A quadcopter's GPS mast folds for transport. This is the hinge's fixed foot; 5,000 a year.

Heights are from the plate it stands on, x is the hinge's axis.
- Two M2.5 screws hold it down, 10.1 mm either side of the mast's axis, on a line 36.5° clockwise from x. Beside that line the plate has a slot, its edge 5 mm from the axis.
- The mast's lower end is a tongue 3.9 mm thick with a round end of 3 mm radius and a 2.6 mm hole. It turns on an M2.5 x 10 screw 6.5 mm up, and must swing 90° both ways.
- A sleeve nut on the mast locks it upright. Its skirt, 9.1 mm bore and 12 mm outside, comes down to 10.5 mm and needs a firm seat there. The room inside it ends at 16 mm.
- Tightening the nut should draw a slightly leaning mast upright.
- Load: 10 N sideways, 175 mm up, from any side.

The knock puts 1.75 N m on a very small foot, so I mill it from 6061-T6. In the worst direction, across the line of screws, the foot rocks on the edge of the plate's slot, and each screw pulls 1,750 / 5 / 2, about 175 N. The 2 mm thick ears then see about 130 MPa, well under yield.

A 4 mm slot takes the tongue, and its floor at 3.5 mm just meets the tongue's round end. The slot is open both ways, so the mast lies along its floor at either end of its swing. The hinge screw passes one cheek and threads into the other. Flats 10 mm apart make its 10 mm length finish flush.

Above 10.5 mm the fork narrows to 9 mm and enters the nut's skirt, leaving a shoulder as the nut's seat. The fork's last 1.5 mm tapers at 30°, so the skirt catches a mast that leans up to about 9° and draws it upright.

CAD program (build123d, mm):

```python
"""Mast base."""

import functools
import math
from build123d import *

ARMS = {1: 225, 2: 45, 3: 315, 4: 135}  # motor number: direction of its arm; 1 and 2 turn anticlockwise
POST_SCREW = (55, 11)  # along and across the arm
TONGUE_SCREW = (35, 8)
FRAME_HOLE = 2.7
MAST_ARM = 3
MAST_D, MAST_FOOT_T, MAST_EAR = 12, 2, 4.2
HINGE_Z, HINGE_FLAT, FORK_W = 6.5, 5, 4
FORK_D, FORK_Z0, FORK_Z1 = 9, 10.5, 14
FORK_TAPER, FORK_TAPER_H = 30, 1.5  # the nut draws a mast that leans 9 degrees upright
TONGUE_D = 6
LOW = (Align.CENTER, Align.CENTER, Align.MIN)
HIGH = (Align.CENTER, Align.CENTER, Align.MAX)


def turned(x, y, angle):
    c, s = math.cos(math.radians(angle)), math.sin(math.radians(angle))
    return x * c - y * s, x * s + y * c


def revolved(*profile):
    with BuildPart() as body:
        with BuildSketch(Plane.XZ):
            Polygon(*profile, align=None)
        revolve(axis=Axis.Z)
    return body.part


MAST_SCREWS = [turned(*p, ARMS[MAST_ARM]) for p in (POST_SCREW, TONGUE_SCREW)]
MAST_X, MAST_Y = (sum(c) / 2 for c in zip(*MAST_SCREWS))
MAST_EARS = [(x - MAST_X, y - MAST_Y) for x, y in MAST_SCREWS]
FORK_FLOOR = HINGE_Z - TONGUE_D / 2
FORK_TIP_R = FORK_D / 2 - FORK_TAPER_H * math.tan(math.radians(FORK_TAPER))


@functools.cache
def make_mast_base():
    with BuildPart() as base:
        with BuildSketch() as foot:
            SlotCenterPoint((0, 0), MAST_EARS[0], 2 * MAST_EAR)
            Circle(MAST_D / 2)
            fillet([v for v in foot.vertices() if abs(math.hypot(v.X, v.Y) - MAST_D / 2) < 1e-3], 3.5)
            with Locations(*MAST_EARS):
                Circle(FRAME_HOLE / 2, mode=Mode.SUBTRACT)
        extrude(amount=MAST_FOOT_T)
        with BuildSketch():
            Circle(MAST_D / 2)
            Rectangle(2 * HINGE_FLAT, MAST_D + 1, mode=Mode.INTERSECT)
        extrude(amount=FORK_Z0)
        add(revolved((0, 0), (FORK_D / 2, 0), (FORK_D / 2, FORK_Z1 - FORK_TAPER_H), (FORK_TIP_R, FORK_Z1), (0, FORK_Z1)))  # the nut's skirt slides over this
        with Locations((0, 0, FORK_FLOOR)):
            Box(FORK_W, MAST_D + 1, FORK_Z1, align=LOW, mode=Mode.SUBTRACT)
        with Locations(Pos(0, 0, HINGE_Z) * Rot(0, 90, 0)):
            Cylinder(FRAME_HOLE / 2, MAST_D, align=LOW, mode=Mode.SUBTRACT)
            Cylinder(2.5 / 2, MAST_D, align=HIGH, mode=Mode.SUBTRACT)  # M2.5
    return base.part


result = make_mast_base()
```
